The upper left edge of a robot cabinet needs a member that joins side wall and roof and feels soft to people who lean on it while loading parts.

Datum: x from the cabinet's middle, y from mid-length (front negative), z from the floor.
- The outside planes are x = −350 and z = 1,030.
- The roof sheet stops at x = −328.5 and the side wall at z = 1,008.5; both are 1.5 mm thick and get welded to this member.
- The side wall reaches it only in front of y = −186.5 and behind y = 456.5. Between them is the opening for two doors, whose tops are at z = 1,000.
- Two posts with their tops at z = 1,000 carry it, at y = −200 and 470.
- At the front it meets an edge member of the same section, which falls forward at 47°. Their centre lines cross at y = −294.9.
- The rear panel's inner face is at y = 498.5.

One per robot, 100 a year. It gets coated together with the cabinet.

Bending the roof sheet to a large radius would make the soft edge, but that radius can't turn the corner into the 47° slope. A round tube can, with one mitre.

The posts end 30 mm under the roof's plane, so a 30 mm tube rests on them and touches both outside planes. Its 15 mm radius is the soft edge. A 2 mm wall of S235 is a little thicker than the 1.5 mm sheets welded to it, so the seams don't burn through. Roof and wall each end where the tube's surface falls 1.5 mm below the outside plane, which leaves a groove for the weld.

The tube is sawn square at the rear and at half the slope angle, 23.5°, at the front, so both members show the same oval at the joint. Its centre line is 498.5 + 294.9 = 793.4 mm long. It has no holes; welding holds everything.

The model, in OpenSCAD:

```openscad
// Left roof tube. The origin is where the centre lines cross at the front; z runs to the cabinet's rear and x points up.

$fn = 96;

SHEET = 1.5;
CAB_Y = 500;
DECK_Z = 817;
ROOF_Z = 1030;
EDGE_R = 15;
SLOPE = 47;  // fall of the front edge member, in degrees
SLOPE_RUN = (ROOF_Z - DECK_Z) / tan(SLOPE);
INNER_Y = CAB_Y - SHEET;
KNEE_Y = SLOPE_RUN - CAB_Y + EDGE_R * tan(SLOPE / 2);
EDGE_WALL = 2;
eps = 0.01;

module ring(inside, outside, z0, z1) {
    translate([0, 0, z0])
        difference() {
            cylinder(h = z1 - z0, d = outside);
            translate([0, 0, -eps])
                cylinder(h = z1 - z0 + 2 * eps, d = inside);
        }
}

// Along z; a mitre moves its cut by the tangent times x, which points out of the cabinet.
module edge_tube(length, start) {
    difference() {
        ring(2 * EDGE_R - 2 * EDGE_WALL, 2 * EDGE_R, -EDGE_R, length);
        rotate([0, -start, 0])
            translate([-2 * EDGE_R, -2 * EDGE_R, -2 * EDGE_R])
                cube([4 * EDGE_R, 4 * EDGE_R, 2 * EDGE_R]);
    }
}

edge_tube(INNER_Y - KNEE_Y, -SLOPE / 2);
```
